A hobby servo moves the jaw of a small gripper through this gear, which sits on the servo's own moulded horn and drives a straight rack. Heights in mm are measured along the shaft from the face of the servo's collar.

- Horn: hub 7.0 diameter from 0.9 to 5.4. Two opposite arm stumps, 4.4 wide, reach radius 4.2 from 3.9 to 5.4. A centre screw holds the horn on the shaft.
- Collar: 11.6 diameter, does not turn.
- Rack: pitch 2.6, 20° flanks, teeth 1.2 thick on a reference line 6.46 from the axis; tips at 5.63, roots at 7.41; heights 0.95 to 6.15.
- Servo post: front face at 0.8, starting 6.1 from the axis.
- Motion: 15.3 of rack travel within 150° of turn.
- Torque: 0.177 N m at stall, 0.06 steady.
- It must stay on the horn if an adhesive fails.
- 200 a year, indoors.

Fifteen teeth move the rack 16.2 mm in 150°; fourteen would give only 15.2. A profile shift of 0.3 moves the teeth out to suit the rack's reference line, 0.25 mm outside the pitch circle, and keeps the roots thick. At stall the rack pushes with 28 N. On the tip of one tooth that gives 6 × 28 × 1.8 / (4.0 × 1.47²) = 35 MPa, which PLA bears with a modest margin.

The horn's stumps carry the torque in a pocket 1.3 mm deep, with 0.1 mm all round for glue. The root diameter of 10.6 leaves a closed 1.0 mm rim outside the pocket. A ring 9.2 mm across on the back stops 0.2 mm from the collar. So with no glue at all the stumps keep 1.1 mm of grip, and the teeth stay clear of the post.

I print it in PLA, front face down, so every layer follows the tooth form. The ring then stands on top, and the pocket floors are short bridges.

The part in build123d (millimetres):

```python
"""Pinion. Spur pinion along z, with a bore for the horn's hub, a pocket for its stumps, and a thrust ring behind.

z = 0 is the back of the teeth, 1.2 above the collar's face; +z points away from the servo.
COLLAR_TOP, HORN_FACE and PINION_BACK are heights over the front of the servo's ears, which lies 7.8 below the collar's face.
"""

import math
from build123d import *

COLLAR_TOP = 7.8
HORN_FACE = 13.2
HORN_HUB_D = 7.0
HORN_ARM_THICK = 1.5
HORN_ARM_WIDTH = 4.4
HORN_STUMP_R = 4.2  # clipped short, so that their pocket leaves a closed rim under the pinion's teeth
PRESSURE_ANGLE = 20
TOOTH_PITCH = 2.6
MODULE = TOOTH_PITCH / math.pi
PINION_TEETH = 15
PINION_SHIFT = 0.3
PINION_TIP_D = 14.2
PINION_ROOT_D = 10.6
PINION_BACK = 9.0
PINION_WIDTH = 4.0
THRUST_D, THRUST_PLAY = 9.2, 0.2  # a ring on the pinion's back, which stops on the servo's collar
BACKLASH = 0.2
TIP_ROUND = 0.25
ROOT_ROUND = 0.3
GLUE_GAP = 0.1
LEAD_IN = 0.3


def polar(radius, angle):
    return radius * math.cos(angle), radius * math.sin(angle)


def gear_outline(module, teeth, shift, thinning, tip_r, root_r=None, rounded=False, turn=0.0):
    """A spur gear with its first tooth on +x, turned on by so many pitches. Rounded teeth keep their width down to a filleted root."""
    alpha = math.radians(PRESSURE_ANGLE)
    pitch_r = module * teeth / 2
    base_r, root_r = pitch_r * math.cos(alpha), root_r or pitch_r - (1.25 - shift) * module
    thickness = module * (math.pi / 2 + 2 * shift * math.tan(alpha)) - thinning

    def half_angle(radius):
        roll = math.acos(min(base_r / radius, 1))
        return thickness / (2 * pitch_r) + math.tan(alpha) - alpha - math.tan(roll) + roll

    start_r = max(base_r, root_r)
    flank = (start_r, (start_r + tip_r) / 2, tip_r)
    foot_x, foot_y = polar(root_r - module / 2, half_angle(start_r))
    if rounded:
        foot_y = start_r * math.sin(half_angle(start_r))
    with BuildSketch() as tooth:
        with BuildLine():
            for side in (-1, 1):
                ThreePointArc(*[polar(r, side * half_angle(r)) for r in flank])
                Line((foot_x, side * foot_y), polar(start_r, side * half_angle(start_r)))
            Line((foot_x, -foot_y), (foot_x, foot_y))
            Line(*[polar(tip_r, side * half_angle(tip_r)) for side in (-1, 1)])
        make_face()
        if rounded:
            fillet(tooth.vertices().group_by(Axis.X)[-1], TIP_ROUND)
    with BuildSketch() as outline:
        Circle(root_r)
        with PolarLocations(0, teeth, start_angle=turn * 360 / teeth):
            add(tooth.sketch)
        if rounded:
            fillet([v for v in outline.vertices() if math.isclose(math.hypot(v.X, v.Y), root_r, abs_tol=1e-4)], ROOT_ROUND)
    return outline.sketch


def horn_outline(play=0.0):
    """The horn's hub with the stumps of its two arms, which key it in the pinion."""
    with BuildSketch() as outline:
        Circle(HORN_STUMP_R + play)
        Rectangle(3 * HORN_STUMP_R, HORN_ARM_WIDTH + 2 * play, mode=Mode.INTERSECT)
        Circle(HORN_HUB_D / 2 + play)
    return outline.sketch


teeth = gear_outline(MODULE, PINION_TEETH, PINION_SHIFT, BACKLASH / 2, PINION_TIP_D / 2, PINION_ROOT_D / 2, rounded=True)
pocket = horn_outline(GLUE_GAP)
pocket_floor = HORN_FACE - HORN_ARM_THICK - PINION_BACK
bore_r = HORN_HUB_D / 2 + GLUE_GAP
with BuildPart() as pinion:
    extrude(teeth, amount=PINION_WIDTH)
    with BuildSketch():
        Circle(THRUST_D / 2)
    extrude(amount=COLLAR_TOP + THRUST_PLAY - PINION_BACK)
    with Locations((0, 0, PINION_WIDTH)):
        CounterSinkHole(bore_r, bore_r + LEAD_IN, counter_sink_angle=90)
    with BuildSketch(Plane.XY.offset(pocket_floor)):
        add(pocket)
    extrude(amount=PINION_WIDTH, mode=Mode.SUBTRACT)

result = pinion.part
```
